Needed: the open end of an air damper in which a soft silicone diaphragm, 0.5 mm thick, takes the place of a sliding seal. The part clamps the diaphragm's outer edge and guides its fold. Depths count from the joint with the damper's cup.

- Cup: a flange 74 mm across and 5 mm thick, with four 3.4 mm holes on a 67 mm circle for M3 x 10 screws. Its pilot, 60.8 mm across, enters by 1.5 mm. Inside the bead a lip, 55 mm across, enters by 3.1 mm and keeps the bead from slipping inward.
- Diaphragm: its rim is 60 mm across, with a bead 2.5 mm high to be squeezed to 2.0 mm. Inside the rim it turns down into a 52 mm bore.
- The fold leaves the bore's wall at 9.5 mm when centred. The damper's piston travels 6 mm each way, and the fold follows by half of that.
- Forces are a few newtons. The air is dry and at room temperature.
- Yearly need: 600.

With so little force, the diaphragm fixes most of this ring. It is turned from thick aluminium 6061-T6 tube, 74 mm outside to match the cup's flange.

The 61 mm recess is 3.5 mm deep. The cup's pilot takes 1.5 mm, and the remaining 2.0 mm squeezes the bead by a fifth. The two faces then meet metal to metal, so the screws cannot crush the silicone. A 1.5 mm radius at the top of the bore keeps the thin sheet off a sharp edge.

The height comes from the travel. At full stroke the fold leaves the wall at 9.5 + 3 = 12.5 mm. The ring is 13 mm high with a 0.5 mm chamfer, so the bore ends just there and the diaphragm is never dragged over the rim.

Four M3 threads lie outside the recess, with 1.5 mm of metal inside them and 2 mm outside. The holes are 7.5 mm deep, and the screws use 5 mm. As they lie beyond the bead, they cannot leak.

The model, in FreeCAD:

```python
"""Dashpot ring. The joint with the cup lies at z = 13, and depths run down from there to the far end at z = 0."""

import math

import FreeCAD as App
import Part
from FreeCAD import Vector

EDGE = 0.5  # chamfer on turned edges
GLAND_H = 2
PILOT_H = 1.5
DASH_D = 74
DASH_CIRCLE = 67
DASH_RING_H = 13
DASH_BORE = 52
DASH_BEAD = 61
DASH_R = 1.5
M3_DEPTH = 7.5


def diaphragm_ring(d, h, bore, bore_r, recess):
    r, seat = d / 2, h - PILOT_H - GLAND_H
    profile = [
        (bore / 2, seat - bore_r),
        (bore / 2, EDGE),
        (bore / 2 + EDGE, 0),
        (r - EDGE, 0),
        (r, EDGE),
        (r, h - EDGE),
        (r - EDGE, h),
        (recess / 2 + 0.3, h),
        (recess / 2, h - 0.3),
        (recess / 2, seat),
        (bore / 2 + bore_r, seat),
    ]
    points = [Vector(x, 0, z) for x, z in profile]

    # rounded corner between the seat and the bore
    k = bore_r * (1 - math.sqrt(0.5))
    corner = Part.Arc(points[-1], Vector(bore / 2 + k, 0, seat - k), points[0])

    section = Part.Wire(Part.makePolygon(points).Edges + [corner.toShape()])
    return Part.Face(section).revolve(Vector(0, 0, 0), Vector(0, 0, 1), 360)


dash_ring = diaphragm_ring(DASH_D, DASH_RING_H, DASH_BORE, DASH_R, DASH_BEAD)

holes = []
for i in range(4):
    angle = math.radians(45 + 90 * i)
    base = Vector(
        DASH_CIRCLE / 2 * math.cos(angle),
        DASH_CIRCLE / 2 * math.sin(angle),
        DASH_RING_H - M3_DEPTH,
    )
    holes.append(Part.makeCylinder(3 / 2, M3_DEPTH, base))

result = dash_ring.cut(holes)
Part.show(result)
```
